Users turn this ring by hand to open and close a small drill chuck. Measure rearward from the chuck's nose.

It is pressed onto a hardened nut from the rear. The nut's seat is 26.05 mm in diameter from 19 to 22.5, with a 27.8 mm shoulder at 19 as the stop. The joint must carry 3 N m, a strong hand's grip. Behind the nut, a fixed thrust race of 25.6 mm diameter reaches to 26.3, and the ring must turn clear of it. From there to 37 its rear end runs on the body's 26.9 mm journal.

In front is the fixed cap, 30 mm outside, with a skirt of 28.2 mm bore that ends at 24. Chips should not fall straight through that joint. Nothing may stand out beyond 35 mm diameter. Hands may be oily. Make 4,000 a year.

The load is only a hand's torque, so plain C45 is enough, turned from tube to save boring, tumbled and oiled.

The nut seat is ground to 26 mm, 0.05 mm tight. I estimate that it holds about 10 N m, to be tested, against 3. Behind it the bore steps to 27 mm at 25.5 mm, which clears the race and runs on the journal with 0.1 mm of play. Both bores are cut in one chucking so that they stay in line.

At the front a 28.0 mm spigot reaches 5 mm under the cap's skirt with 0.1 mm of gap all round, which gives chips a bent path. Its wall is 1 mm.

The grip is a 29.6 mm band with 60 milled flutes, 0.25 mm deep. Milling presses less on this thin wall than a knurling roll. A plain 30 mm ring behind it matches the cap's outside.

The model, in CadQuery:

```python
"""Sleeve."""

import cadquery as cq

BARREL_D = 30
SLEEVE_CHAMFER = 0.8
CAP_BACK = 24
BAND_BACK = 30.5
BODY_BACK = 37
BAND_D = 29.6
FLUTES, FLUTE_D, FLUTE_DEPTH = 60, 2.5, 0.25
EDGE = 0.3
GAP = 0.2
NUT_SHOULDER = 19
NUT_SEAT_D = 26
SKIRT_BORE, SLEEVE_BORE, SLEEVE_STEP = 28.2, 27, 25.5
BAND_FRONT = CAP_BACK + GAP
FLUTE_CIRCLE_R = (BAND_D + FLUTE_D) / 2 - FLUTE_DEPTH


def sleeve_outside():
    spigot = (SKIRT_BORE - GAP) / 2
    return [(spigot - EDGE, NUT_SHOULDER), (spigot, NUT_SHOULDER + EDGE), (spigot, BAND_FRONT),
            (BAND_D / 2, BAND_FRONT), (BAND_D / 2, BAND_BACK), (BARREL_D / 2, BAND_BACK + EDGE),
            (BARREL_D / 2, BODY_BACK - SLEEVE_CHAMFER), (BARREL_D / 2 - SLEEVE_CHAMFER, BODY_BACK)]


def sleeve_inside():
    return [(SLEEVE_BORE / 2, BODY_BACK), (SLEEVE_BORE / 2, SLEEVE_STEP), (NUT_SEAT_D / 2, SLEEVE_STEP),
            (NUT_SEAT_D / 2, NUT_SHOULDER + EDGE), (NUT_SEAT_D / 2 + EDGE, NUT_SHOULDER)]


sleeve = (
    cq.Workplane("XZ")
    .polyline(sleeve_outside() + sleeve_inside())
    .close()
    .revolve(360, (0, 0, 0), (0, 1, 0))
)

# Neighbouring flute circles overlap outside the band, so every other flute is cut in turn
for start in (0, 360 / FLUTES):
    flutes = (
        cq.Workplane("XY", origin=(0, 0, BAND_FRONT))
        .polarArray(FLUTE_CIRCLE_R, start, 360, FLUTES // 2)
        .circle(FLUTE_D / 2)
        .extrude(BAND_BACK - BAND_FRONT)
    )
    sleeve = sleeve.cut(flutes)

result = sleeve
```
